A cloth skirt, 1 mm thick, hangs from the 4 mm plastic rim of a mower's hood and must be held evenly along each side and rear corner. With the middle of the rear screw line as datum, the line's corners are 436 mm out and 485 ahead, 554 out and 167 ahead, and 437 out and 0 ahead, with radii of 70, 110 and 70 mm. M5 screws follow 70, 172 and 274 mm after the first corner, 62 and 164 after the second, 81, 187 and 302 after the third. Another strip ends 49.5 mm past the first corner; a notch begins 126 mm from the middle. Snagged cloth pulls with 100 N. Both sides together: 200 a year, outdoors.

Cloth tears at single screws, so a continuous strip spreads the clamp. It is 15 mm wide, centred on the screw line, and 3 mm thick.

The longest straight span between screws is 115 mm. With 100 N at its middle the moment is 2.9 N m, or 128 MPa in that section, below the 190 or so at which 5052-H32 yields. At 2 mm it would be 288 MPa and the strip would stay bent.

It starts 1 mm after the neighbouring strip, follows both bends and stops 2 mm short of the notch. Being flat, with plain 5.5 mm holes and no countersinks, it can be turned over for the other side, so one laser-cut shape covers both. It is black anodised.

The part in FreeCAD (millimetres):

```python
"""Side strip. The origin lies 9 mm behind the middle of the rear screw line, and ahead is -y."""

import math
import FreeCAD as App
import Part
from FreeCAD import Vector

RIM = ((0, -543, 150), (436, -494, 70), (554, -176, 110), (437, -9, 70))  # the screw line: x, y, corner radius
RIM_SCREWS = ((125, 251, 377), (70, 172, 274), (62, 164), (81, 187, 302))  # along each of its sides
NOTCH_X = 126
STRIP_W = 15
STRIP_T = 3
STRIP_JOINT = 50
CLEAR = {3: 3.4, 4: 4.5, 5: 5.5, 6: 6.6, 8: 9, 10: 10.5}


def both(half):
    """The corners of one half and their mirror images about x = 0."""
    return [*half, *[(-c[0], *c[1:]) for c in reversed(half) if c[0]]]


def neighbours(corners):
    points = [Vector(x, y, 0) for x, y, r in corners]
    return [(p, (points[k - 1] - p).normalize(), (points[(k + 1) % len(points)] - p).normalize(), corners[k][2])
            for k, p in enumerate(points)]


def outline(corners):
    """A face through corners (x, y, radius)."""
    bends = []
    for p, back, on, r in neighbours(corners):
        half = back.getAngle(on) / 2
        reach = r / math.tan(half)
        middle = (back + on).normalize() * (r / math.sin(half) - r)
        bends.append((p + back * reach, p + middle, p + on * reach))
    edges = []
    for (a, m, b), following in zip(bends, bends[1:] + bends[:1]):
        edges.append(Part.Arc(a, m, b).toShape())
        edges.append(Part.LineSegment(b, following[0]).toShape())
    return Part.Face(Part.Wire(edges))


def grown(corners, by):
    """A convex outline's corners, offset outward."""
    moved = []
    for p, back, on, r in neighbours(corners):
        q = p - (back + on).normalize() * (by / math.sin(back.getAngle(on) / 2))
        moved.append((q.x, q.y, r + by))
    return moved


RIM_LINE = both(RIM)


def on_rim(side, along, out=0):
    """A place so far along one side of the rim, and so far outside the screw line."""
    a, b = (Vector(c[0], c[1], 0) for c in RIM_LINE[side:side + 2])
    way = (b - a).normalize()
    return a + way * along + Vector(way.y, -way.x, 0) * out


SIDE_SCREWS = [on_rim(k, s) for k in (1, 2, 3) for s in RIM_SCREWS[k]]


def band(inner, outer, region):
    """Part of the rim between two offsets from the screw line."""
    up = Vector(0, 0, STRIP_T)
    ring = outline(grown(RIM_LINE, outer)).extrude(up).cut(outline(grown(RIM_LINE, inner)).extrude(up))
    return ring.common(Part.Face(Part.makePolygon([*region, region[0]])).extrude(up))


SIDE_REGION = [
    on_rim(1, STRIP_JOINT + 0.5, -60),
    on_rim(1, STRIP_JOINT + 0.5, 60),
    Vector(700, -400, 0),
    Vector(700, 40, 0),
    Vector(NOTCH_X + 2, 40, 0),
    Vector(NOTCH_X + 2, -300, 0),
]

strip = band(-STRIP_W / 2, STRIP_W / 2, SIDE_REGION)
holes = [Part.makeCylinder(CLEAR[5] / 2, STRIP_T + 2, p - Vector(0, 0, 1)) for p in SIDE_SCREWS]

result = strip.cut(holes)
Part.show(result)
```
